In a robot's wrist the tool flange turns in a crossed roller bearing, 60 by 90 by 13 mm, whose outer ring lies 2.8 mm below the housing's face. This part must clamp that ring alone and carry a 62 by 80 by 7 mm shaft seal that keeps the wrist to IP67, under tool moments of 20 N m. From the bearing's axis, the housing has M5 threads at ±36 and ±46 mm and a face of about 102 by 128 mm. The turning flange is 68 mm across as far as 1.2 mm outside the housing's face and 62 mm beyond, and the tool sweeps past 13 mm from that face. A 5 mm zeroing pin enters from the tool's side, 46 mm from the axis along the shorter side. The yearly need is 400.

To load the ring and not the housing, the clamping spigot must be longer than the ring is deep. I make it 3 mm against 2.8, which leaves a 0.2 mm gap under the plate when the screws are tight. Water could creep in there and past the spigot, so the gap is filled with liquid gasket all round the spigot when the plate goes on; without it the wrist isn't IP67. The spigot is 89.88 mm across, so it slides into the 90 mm bore, and a 79 mm relief keeps it off the inner ring.

The plate is 10 mm thick. That leaves about 3 mm to the passing tool, and it holds the seal in an 80 mm bore 7.3 mm deep. Behind the seal the opening is 72 mm, 2 mm clear of the flange all round.

Seal bore and spigot must share one axis, and the outline isn't round, so I mill it from a 6061 block. Screw heads sink 5 mm and end flush, out of the tool's way, with 5 mm of metal under them. The zero hole is blind, so it can't leak.

The model, in FreeCAD:

```python
"""Wrist cap. The origin is the wrist's centre, on the bearing's axis; the tool lies toward -Z, and the housing's face is at z = -83.8."""

import FreeCAD as App
import Part
from FreeCAD import Vector

CLEAR = {3: 3.4, 4: 4.5, 5: 5.5, 6: 6.6, 8: 9, 10: 11, 12: 13.5, 16: 18}
SINK = {3: 6, 4: 8, 5: 10, 6: 11, 8: 15, 10: 18}
LEAD_IN = 0.5
WIDE_SLIP = 0.12
ZERO_D = 5  # at each axis's zero one gauge pin enters a hole or groove in both links
POINT = 0.6  # height of a drill's point, in radii


def grid(us, vs):
    return [(u, v) for u in us for v in vs]


WRIST_LENGTH = 100
WRIST_HALF = 64
CAP_TOP = -84
CAP_FACE = 6 - WRIST_LENGTH
CAP_SCREWS = grid((-36, 36), (-46, 46))
J6_BEARING, J6_BEARING_AT, J6_SEAL = (60, 90, 13), -81, (62, 80, 7)
J6_ZERO = [(46, 0)]  # the zeroing pin reaches it through the tool
CAP_HEADS = CAP_FACE + 5

plate = Part.makeBox(102, 2 * WRIST_HALF, CAP_TOP - CAP_FACE, Vector(-51, -WRIST_HALF, CAP_FACE))
plate = plate.makeFillet(26, [e for e in plate.Edges if e.BoundBox.ZLength > 1])

r = (J6_BEARING[1] - WIDE_SLIP) / 2
boss = Part.makeCylinder(r, J6_BEARING_AT - CAP_TOP - LEAD_IN, Vector(0, 0, CAP_TOP))
boss_tip = Part.makeCone(r, r - LEAD_IN, LEAD_IN, Vector(0, 0, J6_BEARING_AT - LEAD_IN))
piece = plate.multiFuse([boss, boss_tip]).removeSplitter()

# Faces, seats and pockets first, then the holes.
piece = piece.cut(Part.makeCylinder(72 / 2, 8, Vector(0, 0, J6_BEARING_AT - 8)))
piece = piece.cut(Part.makeCylinder(79 / 2, 1, Vector(0, 0, J6_BEARING_AT - 1)))

r = J6_SEAL[1] / 2
piece = piece.cut(Part.makeCylinder(r, J6_SEAL[2] + 0.3, Vector(0, 0, CAP_FACE)))
piece = piece.cut(Part.makeCone(r + LEAD_IN, r, LEAD_IN, Vector(0, 0, CAP_FACE)))

for x, y in CAP_SCREWS:
    piece = piece.cut(Part.makeCylinder(SINK[5] / 2, CAP_HEADS - CAP_FACE, Vector(x, y, CAP_FACE)))
    piece = piece.cut(Part.makeCylinder(CLEAR[5] / 2, CAP_TOP - CAP_FACE, Vector(x, y, CAP_FACE)))

r = ZERO_D / 2
for x, y in J6_ZERO:
    ream = Part.makeCylinder(r, 5 + 1, Vector(x, y, CAP_FACE))
    point = Part.makeCone(r, 0, POINT * r, Vector(x, y, CAP_FACE + 5 + 1))
    piece = piece.cut(ream.fuse(point))

result = piece.removeSplitter()
Part.show(result)
```
